An underwater lamp is closed by an acrylic window on an O-ring. What's needed is the part that holds the window and can be taken off to reach the lamp's board. Datum: the housing's front face, forward counted as positive.

- Housing: M34 x 1 male thread over the first 5.5 mm behind its face, then a 36 mm body with its shoulder 7.5 mm back.
- Window: rim 32.8 mm in diameter and 3 mm thick, lying on the face. Its domed middle is 26.4 mm across, rises 3 mm above the rim and must stay free.
- The window must seat on the housing before any other hard stop is reached.
- At depth, 1.5 MPa presses the window on; in air only the O-ring and a soft pad behind it push it off.
- A neighbouring tube lies 23 mm from the lamp's axis.
- Sea water. Yearly need: 200.

The sea holds the window in place, so this part only has to squeeze an O-ring and a soft pad in air. A light screwed ring does that. I turn it from 6061-T6 bar, the whole inside in line with the thread, and anodise it.

It is 37 mm across and 12 mm long, which keeps 4.5 mm from the neighbouring tube. Outside the M34 thread the wall is 1.5 mm. A lip 2 mm thick with a 27 mm opening bears on the flat rim of the window and clears the dome by 0.3 mm all round. A 33 mm recess centres the rim.

The skirt ends 7 mm behind the housing's face, 0.5 mm short of the shoulder, so tightening always lands on the window. Behind the recess a relief of 34.4 mm lets the thread run out. The outside is smooth and is turned with a strap wrench. One weak point remains: the window's dome stands about 1 mm proud of the lip and can be scratched.

The part in CadQuery (millimetres):

```python
"""Low bezel. z = 0 is the housing's front face; z points backward, so what lies forward of the face is negative here."""

import cadquery as cq

LOW_LAMP = dict(d=37, thread=34, aperture=27, crown=3)
BEZEL_LIP, BEZEL_SKIRT, PANE_T = 2, 7, 3


def bezel(d, thread, aperture, crown):
    front = -PANE_T - BEZEL_LIP
    half_section = [
        (aperture / 2, front + 0.5),
        (aperture / 2 + 0.5, front),
        (d / 2 - 1, front),
        (d / 2, front + 1),
        (d / 2, BEZEL_SKIRT - 0.4),
        (d / 2 - 0.4, BEZEL_SKIRT),
        (thread / 2, BEZEL_SKIRT),
        (thread / 2, 0),
        (thread / 2 + 0.2, 0),
        (thread / 2 + 0.2, -2),
        (thread / 2 - 0.5, -2),
        (thread / 2 - 0.5, -PANE_T),
        (aperture / 2, -PANE_T),
    ]
    return cq.Workplane("XZ").polyline(half_section).close().revolve(360, (0, 0, 0), (0, 1, 0))


result = bezel(**LOW_LAMP)
```
